Two of these wheels turn the needle valves of a petrol blowtorch. Heights are from the shoulder on the valve stem, outward.

- The stem is 6 mm across. Above the shoulder it has a 4.5 mm square, 6 mm long, then an M4 thread up to 10.8 mm.
- A washer 0.8 mm thick and a nut 2 mm high hold the wheel, which comes off when the packing is renewed.
- No more than 55 mm across, so that fingers fit between the two wheels.
- Turned with bare or gloved fingers, up to 1 N·m, with fine control.
- Takes a 40 N knock at the rim.
- The stem leads heat out from a burner at about 350 °C.
- Outdoors. 8,000 a year.

Fingers need something to push against, so the rim is six balls, 9 mm across, on a 19.3 mm radius. The wheel is 47.6 mm over them. At 1 N·m two opposite fingers push with 26 N each.

Between hub and balls I use six open rings of 4 mm round section, with a 3.6 mm web between them near the hub, instead of a solid disc. They save metal and let air through to cool the wheel.

This shape suits sand casting in iron: it parts at mid-thickness, and the round sections draw from the sand without added draft. Iron is cheap and stands the heat.

The square hole is broached to 4.55 mm, so the wheel slides off but has little play. The hub is 7 mm long, 1 mm more than the stem's square, so the nut clamps the hub and not the square. Washer and nut then end at 9.8 mm, inside the thread's length.

CAD program (FreeCAD, mm):

```python
"""Handwheel. z = 0 is the mid-thickness of the rings, 4.5 mm above the stem's shoulder; z points outward."""

import FreeCAD as App
import Part
from FreeCAD import Vector

SQUARE = 4.5
SQUARE_PLAY = 0.05
KNOBS, BALL_D, BALL_R, LOOP_R, LOOP_D = 6, 9, 19.3, 12.5, 9
WHEEL_T, WHEEL_HUB_D, HUB_IN, HUB_OUT = 4, 11, 4.5, 2.5


def polar_array(shape):
    return [shape.rotated(Vector(0, 0, 0), Vector(0, 0, 1), i * 360 / KNOBS) for i in range(KNOBS)]


def wheel_casting():
    web = WHEEL_T / 2 - 0.2
    profile = [
        (0, -HUB_IN),
        ((WHEEL_HUB_D - 1) / 2, -HUB_IN),
        (WHEEL_HUB_D / 2, -web),
        (LOOP_R - 1, -web),
        (LOOP_R - 0.5, 0),
        (LOOP_R - 1, web),
        ((WHEEL_HUB_D + 0.5) / 2, web),
        ((WHEEL_HUB_D - 1) / 2, HUB_OUT),
        (0, HUB_OUT),
    ]
    points = [Vector(x, 0, z) for x, z in profile]
    face = Part.Face(Part.makePolygon(points + points[:1]))
    wheel = face.revolve(Vector(0, 0, 0), Vector(0, 0, 1), 360)

    # round the inner hub edges and both rims of the web
    edges = []
    for e in wheel.Edges:
        if isinstance(e.Curve, Part.Circle):
            z = e.Curve.Center.z
            if z < -web / 2 or (z > web / 2 and e.Curve.Radius > WHEEL_HUB_D):
                edges.append(e)
    wheel = wheel.makeFillet(1, edges)

    holes = polar_array(Part.makeCylinder(LOOP_D / 2, 2 * HUB_IN, Vector(LOOP_R, 0, -HUB_IN)))
    # placed on the -x side, so that the seam of each ring faces the hub
    loops = polar_array(Part.makeTorus(LOOP_D / 2, WHEEL_T / 2, Vector(-LOOP_R, 0, 0)))
    balls = polar_array(Part.makeSphere(BALL_D / 2, Vector(BALL_R, 0, 0)))
    return wheel.cut(holes).multiFuse(loops).multiFuse(balls)


side = SQUARE + SQUARE_PLAY
wheel = wheel_casting().cut(
    Part.makeBox(side, side, 2 * HUB_IN, Vector(-side / 2, -side / 2, -HUB_IN))
)

result = wheel.removeSplitter()
Part.show(result)
```
